- Carries a drone's motor on top of a hollow plastic mount.
- Datum: motor axis, x pointing outward along the arm.
- Motor: base 56 mm across, four M3 threads on a 25 mm circle, air openings about 20 mm from the axis. The shaft ends just above its base.
- Mount: four 2.9 mm screws at x = -26, y = ±23 and x = 37, y = ±21. Its flat bed runs from a raised collar at x = -45 to a raised nose at x = 47, and is up to 63 mm wide. The bed is open in the middle for screw heads, leads and air: 34 mm wide from x = -41 to 29, and 50 mm wide from x = -19 to 27.
- Three motor leads with plugs 4.5 mm across go down into the mount near x = -36.
- Thrust 44 N upward, torque 0.97 N m.
- Heat from the motor, mist and rinsing.
- 3,000 a year.

A flat plate does the job, so it is laser-cut from 2 mm 6061-T6, tumbled and anodised. Metal spreads the motor's load to the four corner screws and carries its heat away from the plastic.

Taken as a beam over the 63 mm between screw rows, 44 N in the middle gives 693 N mm. The weakest section, through two air holes and a motor screw's hole, has about 27 mm of metal left, so the stress is under 40 MPa.

The outline is 90 x 60 mm and stops 1 mm short of the collar and the nose. Four 15 mm holes on a 19.5 mm radius sit under the motor's air openings. A 12 mm hole clears the shaft's end. A 14 mm hole at x = -33 lets the plugs through one at a time, so a motor can be changed without soldering. All screw holes are 3.4 mm.

The part in FreeCAD (millimetres):

```python
"""Motor plate."""

import math

import FreeCAD as App
import Part
from FreeCAD import Vector

M3_CLEAR = 3.4
PLATE = 2
PLATE_SCREWS = [(x, s * y) for x, y in ((-26, 23), (37, 21)) for s in (1, -1)]
MOTOR_PLATE_OUTLINE = ((-44, 19), (-24, 30), (30, 30), (46, 26))
PHASE_X, PHASE_HOLE = -33, 14
MOTOR_HOLES = [(12.5, 0), (0, 12.5), (-12.5, 0), (0, -12.5)]  # M3 on a 25 circle


def both_sides(half):
    """A closed anticlockwise outline from the points on its +y side."""
    return [(x, -y) for x, y in half] + [(x, y) for x, y in reversed(half) if y]


def rounded(points, radius, height):
    corners = [Vector(x, y, 0) for x, y in points]
    outline = Part.makePolygon(corners + corners[:1])
    solid = Part.Face(outline).extrude(Vector(0, 0, height))
    upright = [e for e in solid.Edges if e.BoundBox.ZLength > height / 2]
    return solid.makeFillet(radius, upright)


def hole(x, y, radius):
    return Part.makeCylinder(radius, PLATE + 2, Vector(x, y, -1))


plate = rounded(both_sides(MOTOR_PLATE_OUTLINE), 4, PLATE)

holes = [hole(0, 0, 6)]  # under the shaft's end
for angle in (45, 135, 225, 315):
    a = math.radians(angle)
    holes.append(hole(19.5 * math.cos(a), 19.5 * math.sin(a), 7.5))  # cooling air, under the motor
holes.append(hole(PHASE_X, 0, PHASE_HOLE / 2))
for x, y in MOTOR_HOLES + PLATE_SCREWS:
    holes.append(hole(x, y, M3_CLEAR / 2))

result = plate.cut(holes)
Part.show(result)
```
